We need the pulley that rolls a robot's tool shaft. It also forms the upper end stop of the shaft's stroke.

Datum is the lower end face of the spline nut it hangs on. The nut has a 32.5 mm spigot and six M3 threads, 7 deep, on a 25 mm circle. A standing bearing ring and the frame begin 14 mm above the datum. The belt is GT3, 3 mm pitch, 15 wide, from 3.5 below to 11.5 above. It comes from a flanged 20-tooth pulley 52 mm away, which turns three times as fast. This pulley is pushed up into the slack belt from below.

The 16 mm shaft passes through. A cushion, 32 mm outside and 17 inside, is bonded to the stop face, which must lie 14 mm below the datum. Peak torque is 6 N m, and a stop brings, by estimate, 1.7 kN. Quantity: 500 yearly.

Three to one from 20 teeth gives 60, with a tip diameter of 56.5 mm. The belt pulls with 6 / 0.0286 = 210 N. I turn the pulley from toothed 6061-T6 bar and bore the 32.5 mm pilot true to the teeth.

It has to slide into the belt, so it has no flanges; the small pulley guides. The teeth are 17 mm long for a 15 mm belt, and a 1 mm chamfer leads in at the top. They end 13 mm above the datum, 1 mm short of the bearing ring.

A 34 mm hub, 10 mm long, brings the stop face to 14 mm below the nut. The six screws go in through it. Their 6 mm counterbores are 9 mm deep, so the heads stay 6 mm behind the cushion, with 5 mm of metal under them. The price is that the cushion must come off before the screws can be reached.

The part in build123d (millimetres):

```python
"""Spline nut pulley. It is pushed up into the slack belt, and its hub is the upper stop of the stroke.

z = 0 where the teeth begin; the nut's lower end face, the datum, is at z = 4."""

import functools
import math
from build123d import *

ARM_Z = 193
LIFT_UP = 10
LIFT_DOWN = 140
OVERTRAVEL = 4
J3_STOPS = (-LIFT_DOWN - OVERTRAVEL, LIFT_UP + OVERTRAVEL)
CLEAR = {3: 3.4, 4: 4.5, 5: 5.5, 6: 6.6, 8: 9}


def polar(r, angle, at=(0, 0)):
    return (at[0] + r * math.cos(math.radians(angle)), at[1] + r * math.sin(math.radians(angle)))


def circle_of(count, d, start=0, at=(0, 0)):
    return [polar(d / 2, start + k * 360 / count, at) for k in range(count)]


SPIGOT_D = 32.5
SPLINE_NUT_Z = -11
SPLINE_HOLES = circle_of(6, 25)
STOP_COLLAR_D = 34
STOP_COLLAR_T = 11
LOW_COLLAR_Z = 137
STROKE_BUFFER_T = 6
SHAFT_ROOM = 17
BELT_PITCH = 3
UNDER_PITCH = 0.76
TOOTH_DEPTH = 1.14
TOOTH_R = 0.95
TIP_R = 0.25
MODULE = BELT_PITCH / math.pi
ROLL_TEETH = (20, 60)
ROLL_BELT_Z = -14.5
WIDE = 15
BELT_SIDE = 0.5
TOOTH_LEAD = 1


def pulley_d(teeth):
    return teeth * MODULE - UNDER_PITCH


def discs(d, at=((0, 0),)):
    with BuildSketch() as sketch:
        with Locations(*at):
            Circle(d / 2)
    return sketch.sketch


def outline(*points):
    with BuildSketch() as sketch:
        with BuildLine():
            Polyline(*points, close=True)
        make_face()
    return sketch.sketch


def pad(sketch, z0, z1, mode=Mode.ADD, on=Plane.XY):
    extrude(on.offset(z0) * sketch, z1 - z0, dir=on.z_dir, mode=mode)


def cut(sketch, z0, z1, on=Plane.XY):
    pad(sketch, z0, z1, Mode.SUBTRACT, on)


def turned(*profile, at=((0, 0),), mode=Mode.ADD, on=Plane.XY):
    """Revolves a profile of (diameter, z) about upright axes."""
    solid = revolve(Plane.XZ * outline(*[(d / 2, z) for d, z in dict.fromkeys(profile)]), Axis.Z, mode=Mode.PRIVATE)
    add([on.location * Pos(x, y) * solid for x, y in at], mode=mode)


def bore(d, z, depth, way=-1, at=((0, 0),), lead=0.5, angle=45):
    """A seat with its lead-in, at that angle to the axis."""
    turned((0, z), (d + 2 * lead, z), (d, z + way * lead / math.tan(math.radians(angle))), (d, z + way * depth), (0, z + way * depth), at=at, mode=Mode.SUBTRACT)


@functools.cache
def teeth_plan(teeth):
    """Section of the toothed bar that a pulley is cut from."""
    rim = pulley_d(teeth)
    with BuildSketch() as sketch:
        Circle(rim / 2)
        add(discs(2 * TOOTH_R, circle_of(teeth, rim + 2 * (TOOTH_R - TOOTH_DEPTH))), mode=Mode.SUBTRACT)
        fillet([v for v in sketch.vertices() if abs(math.hypot(v.X, v.Y) - rim / 2) < 0.001], TIP_R)
    return sketch.sketch


def tooth_lead(teeth, z, way):
    """Profile of the chamfer on the end of the teeth that enters the belt."""
    rim = pulley_d(teeth)
    return [(rim - 2 * TOOTH_LEAD, z), (rim + 0.4, z + way * (TOOTH_LEAD + 0.2))]


def chamfer_teeth(teeth, z, way):
    start, end = tooth_lead(teeth, z, way)
    turned(start, end, (end[0], z), mode=Mode.SUBTRACT)


WIDE_FACE = WIDE + 2 * BELT_SIDE
WIDE_PLAIN = WIDE_FACE + TOOTH_LEAD
ROLL_Z = ROLL_BELT_Z - BELT_SIDE
SPLINE_PULLEY_WEB = SPLINE_NUT_Z - ROLL_Z
SPLINE_HUB_L = ARM_Z + ROLL_Z - (LOW_COLLAR_Z + STOP_COLLAR_T + J3_STOPS[1] + STROKE_BUFFER_T)

teeth = ROLL_TEETH[1]
with BuildPart() as part:
    pad(teeth_plan(teeth), 0, WIDE_PLAIN)
    chamfer_teeth(teeth, WIDE_PLAIN, -1)
    pad(discs(STOP_COLLAR_D), -SPLINE_HUB_L, 0)
    bore(SPIGOT_D, WIDE_PLAIN, WIDE_PLAIN - SPLINE_PULLEY_WEB)
    cut(discs(SHAFT_ROOM), -SPLINE_HUB_L, WIDE_PLAIN)
    cut(discs(CLEAR[3], SPLINE_HOLES), -SPLINE_HUB_L, SPLINE_PULLEY_WEB)
    cut(discs(6, SPLINE_HOLES), -SPLINE_HUB_L, SPLINE_PULLEY_WEB - 5)

result = part.part
```
